In a robot arm's largest joints, this part joins the output bearing to the fixed gear ring and passes up to 333 N m to the joint's housing. Measured along the axis from the bearing's front face: the crossed roller bearing is 80 x 120 x 16 mm, up to 0.12 mm narrower, and only its outer ring, wider than 102 mm inside, may be touched. A flat clamp ring presses on it from the front with twelve M4 screws on a 135 mm circle, which run on into the housing. The housing's seat face is at 4 mm, with a 144 mm recess before it and a 126 mm bore behind. The gear ring, 110 mm outside, starts at 43 mm and is held by twelve M5 screws on a 100 mm circle, which come from the front and run on into the motor housing behind it; a flexing cup of 81 mm turns through the part. 100 a year.

Bearing and gear ring must share one axis, so both seats belong in one turned piece. I use 6061 tube, which saves boring out a solid bar, and drill the two bolt circles on the mill.

The 120 mm bearing seat is 15.85 mm deep, turned to +0/-0.05 mm. Even the narrowest bearing then stands at least 0.03 mm proud, so the clamp ring always grips it. A 111 mm bore behind leaves a shoulder that touches the outer ring only.

A 143 mm flange, 3.85 mm thick, lies between clamp ring and housing, and the same M4 screws hold everything. Behind it a 125.9 mm body centres the case in the housing.

The neck to the gear ring is 116 mm outside with a 2.5 mm wall; 333 N m shears it with about 7 MPa. A 6 mm web takes the M5 screws, and a recess 3 mm deep centres the gear ring. The web's 83.7 mm opening clears the flexing cup. The case is anodised.

The model, in CadQuery:

```python
"""Large gear case."""

import math
import cadquery as cq

CLEAR = {3: 3.4, 4: 4.5, 5: 5.5, 6: 6.6, 8: 9, 10: 11}
SPIGOT_PLAY = 0.1
SPLINE_SEAT = 3
DISC_T = 3
NIP = 0.15

clamp_n, clamp_m, clamp_pcd = 12, 4, 135
ring_t, flange_t, flange_d = 4, 4, 143
case_d, case_bore, case_web = 126, 111, 6
roller = (80, 120, 16)
pitch_d = 81.28
spline = (110, 14)
spline_screws = (12, 5, 30, 100)
cup_l = 24

# Stations count along z into the housing; the bearing's front face, the brief's datum, lies at roller_z = 8.5.
ring_z = clamp_m + 0.5
roller_z = ring_z + ring_t
collar_z = roller_z + flange_t
disc_z = roller_z + roller[2]
boss_z = disc_z + DISC_T
spline_z = boss_z + cup_l


def corners(points):
    """A closed outline (r, z) in which a third number breaks that corner by so much."""
    out = []
    for before, here, after in zip(points[-1:] + points[:-1], points, points[1:] + points[:1]):
        if len(here) == 2:
            out.append(tuple(here))
            continue
        for other in (before, after):
            far = math.dist(here[:2], other[:2])
            out.append(tuple(a + (b - a) * here[2] / far for a, b in zip(here[:2], other[:2])))
    return out


body, neck, cup = (case_d - SPIGOT_PLAY) / 2, spline[0] / 2 + 3, pitch_d / 2 + 1.2
seat, end = spline[0] / 2 + 0.01, spline_z + SPLINE_SEAT
gear_case_profile = [
    (cup, spline_z - case_web),
    (case_bore / 2, spline_z - case_web),
    (case_bore / 2, disc_z),
    (roller[1] / 2, disc_z),
    (roller[1] / 2, roller_z + NIP, 0.5),
    (flange_d / 2, roller_z + NIP, 0.3),
    (flange_d / 2, collar_z, 0.3),
    (body, collar_z),
    (body, disc_z + 4, 1),
    (neck, disc_z + 4),
    (neck, end, 0.3),
    (seat, end, 0.3),
    (seat, spline_z),
    (cup, spline_z),
]

count, m, _, pcd = spline_screws
case = (
    cq.Workplane("XZ")
    .polyline(corners(gear_case_profile))
    .close()
    .revolve(360, (0, 0, 0), (0, 1, 0))
)
case = (
    case.copyWorkplane(cq.Workplane("XY", origin=(0, 0, roller_z)))
    .polarArray(clamp_pcd / 2, 0, 360, clamp_n)
    .circle(CLEAR[clamp_m] / 2)
    .cutBlind(flange_t + 0.1)
)
case = (
    case.copyWorkplane(cq.Workplane("XY", origin=(0, 0, spline_z)))
    .polarArray(pcd / 2, 0, 360, count)
    .circle(CLEAR[m] / 2)
    .cutBlind(-(case_web + 0.1))
)

result = case
```
